An idler gear turns on a 608 ball bearing hung below an aluminium plate by an M8 screw. This part fills the 8.5 mm between the plate and the bearing's inner ring, which is 12.5 mm across, and must not touch the outer ring, which turns. The screw clamps with 6 kN. If a roller jams, the gear pulls sideways with up to 0.9 kN, 12 mm from the plate, and the joint must stay closed. The plate yields at 275 MPa. Sixty pieces a year.

A plain turned ring does this: 8.5 mm long, 8.2 mm bore to pass the screw, 12 mm outside to stay on the inner ring. The edges have 0.2 mm chamfers.

The outside size decides whether the joint holds. The sideways pull makes 0.9 kN × 12 mm = 10.8 N m. The end face, 8.6 to 11.6 mm across inside its chamfers, has an area of 48 mm² and a section modulus of 107 mm³. It stays closed from 10,800 × 48 / 107 = 4.8 kN, below the 6 kN given. The highest pressure on the plate is 6,000 / 48 + 10,800 / 107 = 226 MPa, under its yield. A thinner ring would press harder.

C45 is stronger than the plate it bears on, so it needs no heat treatment.

The part in build123d (millimetres):

```python
"""Idler spacer."""

import math
from build123d import *

BEARINGS = {"608": (8, 22, 7), "6001": (12, 28, 8), "6004": (20, 42, 12), "6005": (25, 47, 12), "6804": (20, 32, 7), "6809": (45, 58, 7), "7006": (30, 55, 13),
            "CSK20": (20, 47, 14)}
DECK_Z = 220
IDLER_BEARING_Z = 204.5


def outline(corners, mode=Mode.ADD):
    """A closed outline in the open sketch. A corner's third number rounds it, or chamfers it if negative."""
    points, turns = [Vector(c[0], c[1]) for c in corners], []
    for k, corner in enumerate(corners):
        size, here = corner[2] if len(corner) > 2 else 0, points[k]
        back, on = (points[k - 1] - here).normalized(), (points[(k + 1) % len(points)] - here).normalized()
        half = math.radians(back.get_angle(on)) / 2
        reach = size / math.tan(half) if size > 0 else -size
        middle = here + (back + on).normalized() * (size / math.sin(half) - size) if size > 0 else None
        turns.append((here + back * reach, middle, here + on * reach))
    edges = []
    for (start, middle, end), following in zip(turns, turns[1:] + turns[:1]):
        if (end - start).length > 1e-6:
            edges.append(Edge.make_line(start, end) if middle is None else Edge.make_three_point_arc(start, middle, end))
        if (following[0] - end).length > 1e-6:
            edges.append(Edge.make_line(end, following[0]))
    face = Face(Wire(edges))
    add(face if face.normal_at().Z > 0 else -face, mode=mode)


def between(x0, x1, y0, y1, radius=0, mode=Mode.ADD):
    """A rectangle in the open sketch, by its edges."""
    outline([(x0, y0, radius), (x1, y0, radius), (x1, y1, radius), (x0, y1, radius)], mode)


def tube(bore, outside, z0, z1, edge=0.3):
    """The half section of a chamfered ring in the open sketch."""
    between(bore / 2, outside / 2, z0, z1, -edge)


with BuildPart() as spacer:
    with BuildSketch(Plane.XZ):
        tube(8.2, 12, 0, DECK_Z - IDLER_BEARING_Z - BEARINGS["608"][2], 0.2)
    revolve(axis=Axis.Z)

result = spacer.part
```
